A cloth hood covers a long roller brush, and these ribs give it its round shape: twelve to a machine, 720 a year. In a section across the roller, measured from its axis, the bristles reach 350 mm and the cloth lies at a radius of 427 mm. The rib starts at the flank of a box-section spine, 60 mm to the side and from 373 to 423 mm up. It ends at a 20 mm square tube along the hood's edge, whose outer face touches the cloth's radius and whose upper side lies on a line 31 degrees above level. A gust puts about 130 N on one rib.

With 720 a year and no great load, the rib should leave the laser ready to weld. It is a flat arc of 6 mm S235, standing on edge to the cloth.

The outer edge follows the cloth's 427 mm radius. The arc is 20 mm deep. Held at the spine alone, with 130 N spread over its length, it would see about 25 MPa where the arc is thinnest, and the edge tube helps to carry it.

Two places differ from the plain arc. At the spine the rib deepens to about 50 mm, so the weld runs over the full height of the flank; its nearest corner still clears the bristles by 28 mm. At the other end a toe 12 mm deep reaches behind the square tube. It gives a weld along the tube's inner face and sets the tube at the right radius.

The model, in build123d:

```python
"""Hood rib."""

import math
from build123d import *

HOOD_R = 427
HOOD_RIM = 31
SPINE_W = 120
SPINE_H = 50
SPINE_Y = 398
RIB_T = 6
RIB_W = 20
STRINGER = 20


def polar(r, angle):
    return r * math.cos(math.radians(angle)), r * math.sin(math.radians(angle))


def outline(*corners, mode=Mode.ADD):
    """A polygon in the sketch; a corner (x, y, r) is rounded."""
    face = Face(Wire.make_polygon([c[:2] for c in corners]))
    for x, y, r in (c for c in corners if len(c) == 3):
        face = face.fillet_2d(r, [face.vertices().sort_by_distance((x, y, 0))[0]])
    add(face if face.normal_at().Z > 0 else -face, mode=mode)


def holes(d, *places):
    with Locations(*places):
        Circle(d / 2, mode=Mode.SUBTRACT)


start, inner = SPINE_W / 2, HOOD_R - RIB_W
with BuildPart() as rib:
    with BuildSketch():
        Circle(HOOD_R)
        holes(2 * inner, (0, 0))
        outline((start, SPINE_Y - SPINE_H / 2), polar(inner + 2, 62), polar(inner + 10, 72), (start, SPINE_Y + 12))  # deeper where it meets the spine
        outline((start, start * math.tan(math.radians(HOOD_RIM))), polar(2 * HOOD_R, HOOD_RIM), (start, 2 * HOOD_R), mode=Mode.INTERSECT)
        with Locations(Rot(0, 0, HOOD_RIM)):  # a toe reaches behind the stringer
            outline((inner - 12, 2 - STRINGER, 4), (HOOD_R - STRINGER, 2 - STRINGER), (HOOD_R - STRINGER, 0), (inner + 2, 0), (inner - 3, 60), (inner - 12, 10))
    extrude(amount=RIB_T / 2, both=True)

result = rib.part
```
